The cage of a tethered test quadcopter needs horizontal rails along its sides, welded at both ends to the flat faces of 50.8 mm square posts. Those faces are parallel and 889.2 mm apart, and the same rail serves at the bottom and the top of the cage. A lower rail carries a hanging load of 613 N at its middle. An upper one is pushed sideways at its middle by two rotor arm tubes, with at most 1.9 kN together. Other frame tubes will be cut to fit the rail and welded on. The machine works outdoors, and eight rails are needed a year.

The sideways push decides the section. With the welded ends taken as built in, the moment is 1,900 × 889 / 8 = 211 N m. A round tube of 38.1 × 3.25 mm has a section modulus of 2,860 mm³, so it sees 74 MPa. A 31.75 mm tube of the same wall would see 112 MPa, more than the 100 MPa or so at which 6061-T6 yields beside a weld.

The hanging load is milder: 48 MPa, even with hinged ends.

Both ends meet flat faces, so the rail is sawn square to 889.2 mm and needs no coping. Welding closes the tube at both ends, so a 3.2 mm hole 150 mm from one end lets the gas out. It is on the underside, where sideways bending puts no stress.

The model, in FreeCAD:

```python
"""Side rail."""

import FreeCAD as App
import Part
from FreeCAD import Vector

X = Vector(1, 0, 0)
Z = Vector(0, 0, 1)
TUBE = 38.1
SQUARE = 50.8
WALL = 3.25
VENT_D, VENT_AT = 3.2, 150  # lets the weld gas out of a closed tube
POST_X = 470
POST_IN_X = POST_X - SQUARE / 2

length = 2 * POST_IN_X
origin = Vector(0, 0, 0)

outside = Part.makeCylinder(TUBE / 2, length, origin, X)
inside = Part.makeCylinder(TUBE / 2 - WALL, length, origin, X)
tube = outside.cut(inside)

vent = Part.makeCylinder(VENT_D / 2, 3 * WALL, Vector(VENT_AT, 0, -TUBE / 2 - WALL), Z)
tube = tube.cut(vent)

result = tube
Part.show(result)
```
